- This part sits inside the lift-off rear door of a robot's battery box. It stops the batteries from sliding back and guides the door into place.
- Datum: the door's inside face, on the centre line; distances run forward into the box.
- Battery back: flat, 181 mm wide, at 34 mm. A foam pad 3 mm thick and 80 × 12 mm goes between, to be squeezed by 1 mm.
- Box sides: inner faces at ±144.5 mm; their rear edges stand at 44 mm.
- The door is flat to ±102 mm, then slants forward to the sides.
- Two M4 screws come through the door at ±60 mm.
- A battery strap's upright legs reach ±94.5 mm, from 52 mm forward.
- Load: two parts share 11.4 kg at 2 g, so 112 N each.
- 60 a year.

The pad must be squeezed to 2 mm, so its seat belongs 32 mm ahead of the door. A channel bridges that distance with little metal: one flange on the door, one behind the pad, and a flat web between them.

It is laser-cut from 2 mm 5052 and folded twice. The flanges are 19 mm high and 160 mm long. With 112 N about 10 mm above the web, the front bend sees 1.1 N m, or 10 MPa over the full length.

The web runs on past the flanges as two horns. They reach ±144 mm, 0.5 mm short of each box side, and extend 58 mm forward. They therefore enter the box 14 mm before the door closes. Their tips taper by 3 mm to find the opening, and their inner edges stay outside the strap's legs. Clinch nuts in the rear flange take the door's screws from outside.

CAD program (build123d, mm):

```python
"""Door rail. It stops the batteries from behind; its horns lead the door in between the box's sides.

The door's inside face is at y = 164, and forward into the box is -y; z = 0 is the underside of the web.
"""

import math
from build123d import *

SHEET, SHEET_R = 2, 2
PLATE = 3
CLINCH = {3: 4.2, 4: 5.4, 5: 6.4}
BOX_HALF = 147.5
PANEL_HALF = BOX_HALF - PLATE
DOOR_Y, DOOR_HALF, DOOR_CORNER = 166, 102, 140
BATTERY_W = 77
PACK_Y = 91.5
PACK_REAR = PACK_Y + BATTERY_W / 2
RAIL_HALF = 80
RAIL_H = 19
RAIL_SCREW_X = 60
RAIL_NOSE = 106
PAD_GAP = 2
AFT = (0, 1, 0)
LEFT = (1, 0, 0)
SIDES = (-1, 1)
HANGING = (Align.CENTER, Align.CENTER, Align.MAX)


def facing(at, way):
    return Location(Plane(at, x_dir=AFT if abs(way[0]) > 0.9 else LEFT, z_dir=way))


def raised(places, height):
    return [p * Pos(0, 0, height) for p in places]


RAIL_BOLTS = [facing((s * RAIL_SCREW_X, DOOR_Y, RAIL_H - 8), AFT) for s in SIDES]


def outline(corners):
    """A face through corners (x, y), or (x, y, radius) where the corner is rounded."""
    runs = []
    for before, corner, after in zip(corners[-1:] + corners[:-1], corners, corners[1:] + corners[:1]):
        tip, radius = Vector(corner[:2]), corner[2] if len(corner) > 2 else 0
        back, on = (Vector(before[:2]) - tip).normalized(), (Vector(after[:2]) - tip).normalized()
        half = math.acos(back.dot(on)) / 2
        reach = radius / math.tan(half)
        crown = tip + (back + on).normalized() * (radius / math.sin(half) - radius) if radius else None
        runs.append((tip + back * reach, crown, tip + on * reach))
    edges = []
    for (start, crown, end), following in zip(runs, runs[1:] + runs[:1]):
        if crown is not None:
            edges.append(Edge.make_three_point_arc(start, crown, end))
        if (following[0] - end).length > 1e-6:
            edges.append(Edge.make_line(end, following[0]))
    face = Face(Wire(edges))
    return face if face.normal_at().Z > 0 else -face


def folded(path, thickness, radius):
    """The section of a bent sheet that lies to the left of path; radius is inside the bends (one for all, or a list), or None for mitres."""
    points = [Vector(p) for p in path]
    lefts = [(b - a).normalized().rotate(Axis.Z, 90) for a, b in zip(points, points[1:])]
    near, far = [], []
    for k, point in enumerate(points):
        a, b = lefts[max(k - 1, 0)], lefts[min(k, len(lefts) - 1)]
        other = point + (a + b) * (thickness / (1 + a.dot(b)))
        radii = (0, 0)
        if radius and 0 < k < len(lefts):
            inner = radius[k - 1] if isinstance(radius, list) else radius
            radii = (inner + thickness, inner) if a.cross(b).Z > 0 else (inner, inner + thickness)
        near.append((point.X, point.Y, radii[0]))
        far.append((other.X, other.Y, radii[1]))
    return outline(near + far[::-1])


def both_halves(half):
    """Corners of one half, followed by their mirror images."""
    return half + [(-c[0], *c[1:]) for c in half[::-1]]


def holes(places, d, depth, home=Location()):
    with Locations(*[home.inverse() * p for p in places]):
        Cylinder(d / 2, depth, align=HANGING, mode=Mode.SUBTRACT)


front, back, horn = PACK_REAR + PAD_GAP, DOOR_Y - SHEET, PANEL_HALF - 0.5
with BuildPart() as rail:
    extrude(Plane.YZ * folded([(front, RAIL_H), (front, 0), (back, 0), (back, RAIL_H)], SHEET, SHEET_R), RAIL_HALF, both=True)
    web = [(DOOR_HALF, front + 6, 6), (horn - 20, RAIL_NOSE, 3), (horn - 3, RAIL_NOSE, 2), (horn, RAIL_NOSE + 8), (horn, DOOR_CORNER - 4, 2), (DOOR_HALF + 3, back - 6, 6)]
    extrude(outline(both_halves(web)), SHEET)
    holes(raised(RAIL_BOLTS, -SHEET), CLINCH[4], SHEET)

result = rail.part
```
